Please design the window in our robot vacuum's bumper. An infrared dock receiver looks forward through it and a wall sensor looks out to the right, so it must pass infrared and still look black.

Datum: robot's centre on the floor, x right, y forward, z up. The bumper is an arc about x 0, y 2.5. Its outer face has a radius of 158.2 mm at z 21.5 and leans inward by 0.5 degrees; the wall is 2.4 mm thick. The opening runs from z 37 to 60 at the outer face and narrows inward by 1 in 10 at both edges. It ends on each side at y 9.5, measured at mid-height, where the end faces lean 3 degrees, forward at the top. Ribs behind it have their faces flush with the wall's inner face.

The 3.3 kg robot meets furniture at 0.3 m/s. We need 50,000 a year.

The window has to pass infrared and take knocks, so it is moulded in black polycarbonate of an infrared grade. One curved strip, about 175 degrees long and 2.05 mm thick, covers both sensors without a joint.

Its edges follow the opening's bevel with 0.1 mm of clearance. Because the opening narrows inward, the strip goes in from the front and a knock can't push it through. The end faces take up the 3 degree lean with 0.2 mm of clearance.

The outer face sits 0.06 mm behind the bumper at the lower edge and 0.26 mm at the upper, so the bumper's edges stand proud. Behind it, 0.1 to 0.3 mm remains to the ribs for the bond. Both faces lean about 1 degree.

On the right, at y 41, a shallow groove runs down the outer face. It is 1 mm wide, and 0.55 mm deep at its foot but under 0.2 mm at the top, so at least 1.5 mm of the wall remains behind it.

The part in build123d (millimetres):

```python
"""Bumper window."""

import math
from build123d import *

DRAFT = 0.5  # on upright walls
SHUT_OFF = 3  # the lean of an edge at which the halves of a mould shut on each other
HEIGHT = 95
BUMPER_CENTRE = (0, 2.5)
BUMPER_R = 158.2
BUMPER_IN = 155.8
BUMPER_Z = 21.5
WINDOW_Z = (37, 60)
WINDOW_END = 9.5
PANE_Y = 41  # middle of the groove that marks off the wall sensor's pane; the strip runs on behind it


def polar(r, angle, centre=(0, 0)):
    return (centre[0] + r * math.cos(math.radians(angle)), centre[1] + r * math.sin(math.radians(angle)))


def lean(height, draft=DRAFT):
    """How far a drafted wall leans over that height."""
    return height * math.tan(math.radians(draft))


def rect(x0, x1, y0, y1, r=0):
    with BuildSketch() as sketch:
        with Locations(((x0 + x1) / 2, (y0 + y1) / 2)):
            RectangleRounded(abs(x1 - x0), abs(y1 - y0), r) if r else Rectangle(abs(x1 - x0), abs(y1 - y0))
    return sketch.sketch


def discs(places, d):
    with BuildSketch() as sketch:
        with Locations(*places):
            Circle(d / 2)
    return sketch.sketch


def disc(d, at=(0, 0)):
    return discs([at], d)


def poly(points, r=0):
    area = sum(a[0] * b[1] - b[0] * a[1] for a, b in zip(points, [*points[1:], points[0]]))
    with BuildSketch() as sketch:
        Polygon(*(points if area > 0 else points[::-1]), align=None)
        if r:
            fillet(sketch.vertices(), r)
    return sketch.sketch


def symmetric(half):
    return poly([*half, *[(-x, y) for x, y in half[::-1]]])


def prism(outline, z0, z1, draft=DRAFT, plane=Plane.XY):
    """An outline extruded from z0 to z1, narrowing toward z1 by the draft."""
    base, solids = plane.offset(z0), []
    for face in outline.faces():
        solid = Solid.extrude(base * face, base.z_dir * (z1 - z0))
        walls = [wall for wall in solid.faces() if abs(wall.normal_at().dot(base.z_dir)) < 0.5]
        solids.append(solid.draft(walls, base, draft if z1 > z0 else -draft) if draft else solid)
    return solids[0] if len(solids) == 1 else Compound(solids)


def pocket(outline, z0, z1, draft=DRAFT, plane=Plane.XY):
    add(prism(outline, z0, z1, draft, plane), mode=Mode.SUBTRACT)


def turned(profile, centre=(0, 0), start=0, sweep=360):
    """A section of (radius, z) points revolved about an upright axis."""
    section = Plane((*centre, 0), x_dir=(*polar(1, start), 0), z_dir=(*polar(1, start - 90), 0)) * poly(profile).face()
    return Solid.revolve(section, sweep, Axis((*centre, 0), (0, 0, 1)))


def bumper_wall(r, z):
    return (r - lean(z - BUMPER_Z), z)


def before_ends(outline):
    """What lies before the window's ends, which lean about its middle height."""
    return prism(outline, 0, HEIGHT, 0).rotate(Axis((0, WINDOW_END, sum(WINDOW_Z) / 2), (1, 0, 0)), -SHUT_OFF)


def window_band(more=0, reach=165):
    """The window's opening, bevelled so that it widens outward."""
    low, high = WINDOW_Z[0] - more, WINDOW_Z[1] + more
    bevel = lambda r: (r - BUMPER_R) * 0.1
    section = [(154, low - bevel(154)), (reach, low - bevel(reach)), (reach, high + bevel(reach)), (154, high + bevel(154))]
    end = WINDOW_END - more
    return turned(section, BUMPER_CENTRE, 0, 180) & before_ends(symmetric([(BUMPER_R - 20, end + 0.5), (BUMPER_R + 60, end - 1.5), (BUMPER_R + 60, 220)]))


def window_ends():
    return before_ends(rect(-170, 170, WINDOW_END + 0.2, 170))


wall = [bumper_wall(r, z) for r, z in ((BUMPER_IN + 0.35, 30), (BUMPER_R, 30), (BUMPER_R - 0.3, 65), (BUMPER_IN + 0.05, 65))]
with BuildPart() as window:
    add(turned(wall, BUMPER_CENTRE, 0, 180) & window_band(-0.1))
    add(window_ends(), mode=Mode.INTERSECT)
    pocket(rect(0, 170, PANE_Y - 0.5, PANE_Y + 0.5) - disc(2 * BUMPER_R - 1.5, BUMPER_CENTRE), WINDOW_Z[1] + 1, WINDOW_Z[0] - 1, 0)

result = window.part
```
